Clean air falls through the lift well of a wafer machine. A wall on its left must keep that well apart from the valve bay and carry the valves. x counts left from the well's middle, y forward from the rear bulkhead, z up from the base (mm).

- The moving lift reaches x 61.
- Base at z 0 and deck at z 347: each has M4 threads at x 80, y 35 and 215.
- Valve manifold, on the bay side: M4 threads at y 147 and 170.5, z 207 and 293. With its valves it weighs 1 kg, centred 25 off the wall.
- A tube pillar in the bay takes an M4 screw at y 22, z 270.
- The well's front wall lies at y 244 to 246 and ends at x 65.5.
- An M3 screw is driven upward into the deck at x 85.5, y 238.5; keep 5 free round its axis.
- Yearly need: 60.

One folded channel does the whole job: a wall with a flange at top and bottom. I cut it by laser from 2 mm 5052, which folds well, and anodise it black.

The wall's face stands at x 66, 5 mm from the lift. Both 22 mm flanges turn toward the valve bay, so the well side carries only low screw heads and every flange screw is reached from the bay. The channel is 244 mm long, from 2 mm off the bulkhead to the outer face of the front wall, where only a 0.5 mm gap is left at the corner.

The valves' 10 N at 25 mm is only 0.25 N m, and four screws spread it over 23.5 × 86 mm of wall. The top flange would cover the M3 screw, so its front corner has a notch of 7.5 × 12.5 mm. The channel is folded to its height or slightly under, and its screws draw the flanges home.

The model, in OpenSCAD:

```openscad
// Air partition. The solid's x runs right from the wall's well face, which stands 66 left of the well's middle;
// y runs to the rear from the bulkhead, so forward is minus, and z up from the base's top.
// The constants count x from the well's middle, also to the right, and z from the bench, 20 under the base's top.

$fn = 96;
eps = 0.01;

CLEAR_4 = 4.5;
DEPTH = 305;
SKIN = 1.2;
INNER_FRONT = SKIN - DEPTH;
FOOT_H = 10;
BASE_T = 10;
BASE_TOP = FOOT_H + BASE_T;
SUB_TOP = 377;
SUB_T = 10;
SUB_Z = SUB_TOP - SUB_T;
SHEET = 2;
FLANGE = 22;
PARTITION_X = 66;
PARTITION_Y = [-246, -2];
PARTITION_SCREWS = [for (y = [-35, -215]) [-80, y]];
RAIL_X = -95.5;
CARRIAGE_Y = -265;
CARRIAGE_SPAN = 38;
CARRIAGE_SCREW = [RAIL_X + 10, CARRIAGE_Y + CARRIAGE_SPAN / 2 + 7.5];
MANIFOLD_AT = [-165, 270];  // y, z
MANIFOLD_HOLES = [for (u = [-5.5, 18], t = [-1, 1]) [u, t * 43]];
TUBES_IN = [-22, 290];  // y, z of the pillar
height = SUB_Z - BASE_TOP;

// A rectangle between its edges.
module span(u0, u1, v0, v1, radius = 0) {
    translate([u0, v0])
        offset(r = radius) offset(delta = -radius)
            square([u1 - u0, v1 - v0]);
}

// The section of a folded wall; it is folded to this height or up to 0.4 under,
// and the screws draw its flanges home.
module channel() {
    intersection() {
        difference() {
            span(-2 * FLANGE, 0, 0, height, 2 * SHEET);
            span(-3 * FLANGE, -SHEET, SHEET, height - SHEET, SHEET);
        }
        span(-FLANGE, 0, 0, height);
    }
}

// A hole through the web, at y and z.
module web_hole(at, d) {
    translate([-SHEET - eps, at[0], at[1]])
        rotate([0, 90, 0])
            cylinder(d = d, h = SHEET + 2 * eps);
}

// A channel that walls the lift well, with its flanges toward the bay
module partition() {
    difference() {
        translate([0, PARTITION_Y[1], 0])
            rotate([90, 0, 0])
                linear_extrude(PARTITION_Y[1] - PARTITION_Y[0])
                    channel();

        for (p = PARTITION_SCREWS)
            translate([p[0] + PARTITION_X, p[1], -eps])
                cylinder(d = CLEAR_4, h = height + 2 * eps);

        for (p = MANIFOLD_HOLES)
            web_hole(MANIFOLD_AT + p - [0, BASE_TOP], CLEAR_4);

        web_hole(TUBES_IN - [0, BASE_TOP], CLEAR_4);
    }
}

difference() {
    partition();

    // the way to a carriage screw
    translate([0, 0, height - SHEET - eps])
        linear_extrude(SHEET + 2 * eps)
            span(-2 * FLANGE, CARRIAGE_SCREW[0] + PARTITION_X + 5,
                 INNER_FRONT, CARRIAGE_SCREW[1] + 5, 2);
}
```
